The top plate of a drone's body is 2.5 mm laminate with a large opening in its middle, through which hands and keys reach the wiring. Eight arms bring up to 25 N m each into the body round this opening. A part on top of the plate has to make up for the missing material.

Datum: plate centre, mm; positions repeat in all four quarters.

- Opening, one quarter: (18.5,20), (21.5,34), (21.5,58), (11,62), (0,57), corners of 5 radius. It must stay free.
- Arm pivot screws, M3, pass through at (12,78) and (33,15).
- Four more M3 places are free in the plate at (29.5,44).
- Battery posts, 6.35 across, stand at (44,46).
- An aerial base begins at y = -87.
- Outdoor use, bare hands; 300 a year.

The plate is weakest beside its opening, so the part is a closed ring that follows the opening's edge and reaches out to all eight pivot screws. Those screws clamp it where the arms' loads enter. Four more at (29.5,44) hold it down on the long sides between the pivots.

It is 6061 aluminium, 2.5 mm thick and several times stiffer than the laminate under it. Routing and drilling from sheet needs no tooling at 300 a year.

The outline is 76 x 172 mm. That leaves 1 mm to the aerial base and keeps the sides inside the battery posts. The ring is still about 12 mm wide beside the opening's widest part.

A 1 mm bevel runs round the upper edges, inside and out, because hands go in here. Tumbling takes off the remaining burrs before anodising.

The part in CadQuery (millimetres):

```python
"""Reinforcing frame."""

import cadquery as cq

M3 = 3
CLEAR = {M3: 3.3}
FRAME_T, FRAME_CORNER, FRAME_BEVEL = 2.5, 8, 1
FRAME_OUTLINE = [(38, 44), (29, 72), (20, 86)]
OPENING = [(18.5, 20), (21.5, 34), (21.5, 58), (11, 62), (0, 57)]
OPENING_CORNER = 5
FRAME_SCREW = (29.5, 44)
END_PIVOT, SIDE_PIVOT = (12, 78), (33, 15)
CORNERS = [(-1, -1), (1, -1), (1, 1), (-1, 1)]


def four(*points):
    """The points in all four quarters."""
    return [(sx * x, sy * y) for x, y in points for sx, sy in CORNERS]


PIVOTS = four(END_PIVOT, SIDE_PIVOT)


def about_x(points):
    return points + [(x, -y) for x, y in points[::-1] if y]


def about_both(points):
    return about_x(points + [(-x, y) for x, y in points[::-1] if x])


opening = (
    cq.Workplane("XY")
    .polyline(about_both(OPENING))
    .close()
    .extrude(FRAME_T)
    .edges("|Z")
    .fillet(OPENING_CORNER)
)

frame = (
    cq.Workplane("XY")
    .polyline(about_both(FRAME_OUTLINE))
    .close()
    .extrude(FRAME_T)
    .edges("|Z")
    .fillet(FRAME_CORNER)
    .cut(opening)
    .faces(">Z")
    .edges()
    .chamfer(FRAME_BEVEL)
    .faces(">Z")
    .workplane(origin=(0, 0, 0))
    .pushPoints(PIVOTS + four(FRAME_SCREW))
    .hole(CLEAR[M3])
)

result = frame
```
